Twenty arc magnets of alternating poles are glued into a 72 mm rim bore, and they pull at each other until the glue sets. Each spans 16.2 degrees between radii 34 and 36 and is 26 long, so 1.07 mm lies between neighbours at the inside. A spacer enters from each end, the same part both times, and stays in the wheel. On the far side a step in the rim, of 70.6 bore, stands 1.2 mm beyond the magnets' ends, and the spacer fills that room. A 67 mm stator stands inside, past which everything turns at up to 400 rpm. 24,000 are wanted a year.

The part only has to keep an even pitch and stay out of the magnetic circuit. PA6 does both, and injection moulding makes all twenty spacers in one shot.

A flat ring 1.2 thick fills the room between step and magnets. It is 71.8 outside, to slide into the bore, and 68.4 inside, to stay clear of the stator. From it rise 20 fingers at 18 degrees, each 1 mm wide at the root, a close fit in the 1.07 mm gap.

The fingers are 12.5 long. Two combs facing each other thus guide the magnets over nearly their whole length, with 1 mm between the tips. A taper of 0.55 degrees a side lets them leave the mould and find their gaps, and still leaves about 0.76 mm at the tip. Radially they are 1.5 mm, within the magnets' thickness, so nothing stands into the air gap.

The part in FreeCAD (millimetres):

```python
"""Magnet comb."""

import math

import FreeCAD as App
import Part
from FreeCAD import Vector

COVER_PLAY = 0.1
RIM_BORE = 72
POLES = 20
COMB_T = 1.2
COMB_D = RIM_BORE - 0.2
COMB_BORE = 68.4
FINGER_W = 1
FINGER_L = 12.5
FINGER_DRAFT = 0.55

origin = Vector(0, 0, 0)
outside = COMB_D / 2
base = Vector(0, 0, -COMB_T)
comb = Part.makeCylinder(outside, COMB_T, base)
comb = comb.cut(Part.makeCylinder(COMB_BORE / 2, COMB_T, base))

# The wedge narrows along y, then is stood up along z
inner = COMB_BORE / 2 + COVER_PLAY
outer = outside - COVER_PLAY
half = FINGER_W / 2
draft = FINGER_L * math.tan(math.radians(FINGER_DRAFT))
finger = Part.makeWedge(
    inner, 0, -half, -half + draft, inner + draft,
    outer, FINGER_L, half, half - draft, outer - draft,
)
finger.rotate(origin, Vector(1, 0, 0), 90)

fingers = [
    finger.rotated(origin, Vector(0, 0, 1), (i + 0.5) * 360 / POLES)
    for i in range(POLES)
]

result = comb.multiFuse(fingers).removeSplitter()
Part.show(result)
```
